- Carries the small magnet by which an encoder reads a motor shaft's angle.
- Datum: the shoulder at the end of the steel shaft, z away from the motor.
- Shaft: a 5.97 mm stub, 3 mm long, beyond an 8 mm shoulder.
- Magnet: 6 mm diameter, 2.5 mm thick, magnetised across its diameter.
- Sensor board: its near face is at z 9.5; the magnet's outer face belongs 2.5 mm short of it.
- The steel shaft must not draw off the magnet's field.
- 2,000 rpm, near 95 °C, no load but its own weight.
- The magnet must stay centred and must not turn on the shaft.
- 3,000 a year.

Steel close behind the magnet would short its field, so the holder is brass, which is non-magnetic and turns quickly from rod.

The board's position fixes the length at 7 mm. One end has a 6 mm bore, 3.2 mm deep, for the stub. The other has a 6.05 mm pocket, 2.5 mm deep, so the magnet sits flush. The 1.3 mm floor between them and the 0.2 mm left beyond the stub keep the magnet 1.5 mm from the steel.

Both joints are glued. There is no working torque, and a set screw would push such a small part off centre. The stub has 0.03 mm of play and the magnet 0.05 mm, enough for a film of glue while still centring them.

The outside is 9 mm, which leaves about 1.5 mm of wall round both bores. Broken edges at the mouths help the parts in.

The model, in CadQuery:

```python
"""Magnet holder."""

import cadquery as cq

EDGE = 0.3
STUB_D = 6
HOLDER_D, HOLDER_L, HOLDER_SEAT, HOLDER_POCKET, SENSE_MAGNET = 9, 7, 3.2, 6.05, (6, 2.5)

holder = (
    cq.Workplane("XY")
    .circle(HOLDER_D / 2)
    .extrude(HOLDER_L)
    .faces("<Z")
    .workplane()
    .hole(STUB_D, HOLDER_SEAT)
    .faces(">Z")
    .workplane()
    .hole(HOLDER_POCKET, SENSE_MAGNET[1])
    .faces("<Z or >Z")
    .edges()
    .chamfer(EDGE)
)

result = holder
```
